The robot's leg parts are nylon, and a servo's small screws would work loose in them. Design an insert that sits in a nylon cheek and takes the servo's torque, and on most joints two steel posts as well. It is used 18 times a robot, 54 a year; at the six joints without posts, the same part goes in. There the nylon is 13.4 mm thick, and a 6 mm aluminium journal lies between horn and hub; it repeats the horn's pilot, and has four 2.7 mm through holes for the screws.

Datum: the servo's horn face and axis. The horn has a pilot of 8 mm, 1.5 mm high, and M2.5 threads 4 mm deep on a 22 mm circle. The cheek is 8.4 mm thick, and slides over the horn sideways. The posts stand on its outer face, 21 mm from the axis and 76° apart. Each has a 6.94 mm spigot, 1.5 mm long, a 10 mm collar, and an M4 screw that reaches 6.3 mm below that face.

At stall the servo gives 10 N m, and a post is pulled with 490 N, 6.5 mm above the cheek.

Screws, posts and nylon meet here, so the hub should be metal with an outline that cannot turn in its pocket. I mill it from 6061-T6, from both sides. The plate is 5 mm thick: a 27 mm round drawn out to the two posts. That wedge shape passes the torque to the cheek. The pocket is printed 0.25 mm larger a side, and the hub is bedded in it with epoxy, so that it doesn't rock. Four M2.5 by 8 screws then go 3 mm into the horn. Where the journal lies between, they are 14 long, for the same 3 mm.

Under the posts two 11 mm bosses rise to the full 8.4 mm, flush with the cheek. The collar therefore bears on metal all round. Each boss has a 7 mm seat, 1.6 mm deep, so the spigot doesn't bottom and the collar does the clamping. About 4.7 mm of M4 thread is engaged below it.

The horn's screws sit at 45° to the hub's centre line, where their heads clear the bosses. As the cheek comes on sideways, the pilot needs a way in: a slot 8.1 mm wide and 1.7 mm deep, open on the side away from the posts.

The model, in CadQuery:

```python
"""Drive hub."""

from math import acos, cos, degrees, radians, sin
import cadquery as cq

CRANK_R, PIN_ANGLE = 21, 38
SERVO_H = 44
HORN_PCD = 22
HORN_FACE = SERVO_H / 2 + 2.6
PILOT_D, PILOT_H = 8, 1.5
HORN_HOLE = 2.7
LEAD_IN = 0.4
FORK_HALF = 33
FORK_GRIP = 5
CRANK_HUB_D, CRANK_EAR = 27, 5.5
DRIVE_HUB_T, CRANK_SEAT, CRANK_POCKET = FORK_HALF - HORN_FACE, PILOT_D + 0.1, PILOT_H + 0.2
PINS = [(CRANK_R * cos(radians(PIN_ANGLE)), s * CRANK_R * sin(radians(PIN_ANGLE))) for s in (1, -1)]
SPIGOT_D = 7
SPIGOT_L = 1.5
HUB_POST_FLOOR = DRIVE_HUB_T - SPIGOT_L - 0.1


def polar(r, angle, centre=(0, 0)):
    return centre[0] + r * cos(radians(angle)), centre[1] + r * sin(radians(angle))


def hub_blank():
    """The drive hub's plate and two bosses."""
    upper, lower = PINS
    hub_r = CRANK_HUB_D / 2
    # Direction from each centre to where the upper flank touches its circle
    touch = PIN_ANGLE + degrees(acos((hub_r - CRANK_EAR) / CRANK_R))
    plate = (
        cq.Workplane("XY")
        .moveTo(*polar(CRANK_EAR, 0, lower))
        .lineTo(*polar(CRANK_EAR, 0, upper))
        .threePointArc(polar(CRANK_EAR, touch / 2, upper), polar(CRANK_EAR, touch, upper))
        .lineTo(*polar(hub_r, touch))
        .threePointArc((-hub_r, 0), polar(hub_r, -touch))
        .lineTo(*polar(CRANK_EAR, -touch, lower))
        .threePointArc(polar(CRANK_EAR, -touch / 2, lower), polar(CRANK_EAR, 0, lower))
        .close()
        .extrude(FORK_GRIP)
    )
    bosses = cq.Workplane("XY").pushPoints(PINS).circle(CRANK_EAR).extrude(DRIVE_HUB_T)
    return plate.union(bosses)


def make_drive_hub():
    """Bedded in a nylon cheek, so that the horn's screws and the crank posts are held in metal"""
    # A tapped seat for each post, with its lead-in, then holes for the horn's screws and pilot
    hub = (
        hub_blank()
        .faces(">Z")
        .workplane(origin=(0, 0, 0))
        .pushPoints(PINS)
        .cboreHole(4, SPIGOT_D, DRIVE_HUB_T - HUB_POST_FLOOR)
        .faces(">Z")
        .edges(cq.selectors.RadiusNthSelector(0))
        .chamfer(LEAD_IN)
        .polarArray(HORN_PCD / 2, 45, 360, 4)
        .hole(HORN_HOLE)
        .pushPoints([(0, 0)])
        .hole(SPIGOT_D)
    )
    # The pilot's seat, open to the hub's back edge
    seat = (
        cq.Workplane("XY")
        .center(-CRANK_HUB_D / 2, 0)
        .slot2D(CRANK_HUB_D + CRANK_SEAT, CRANK_SEAT)
        .extrude(CRANK_POCKET)
    )
    return hub.cut(seat)


result = make_drive_hub()
```
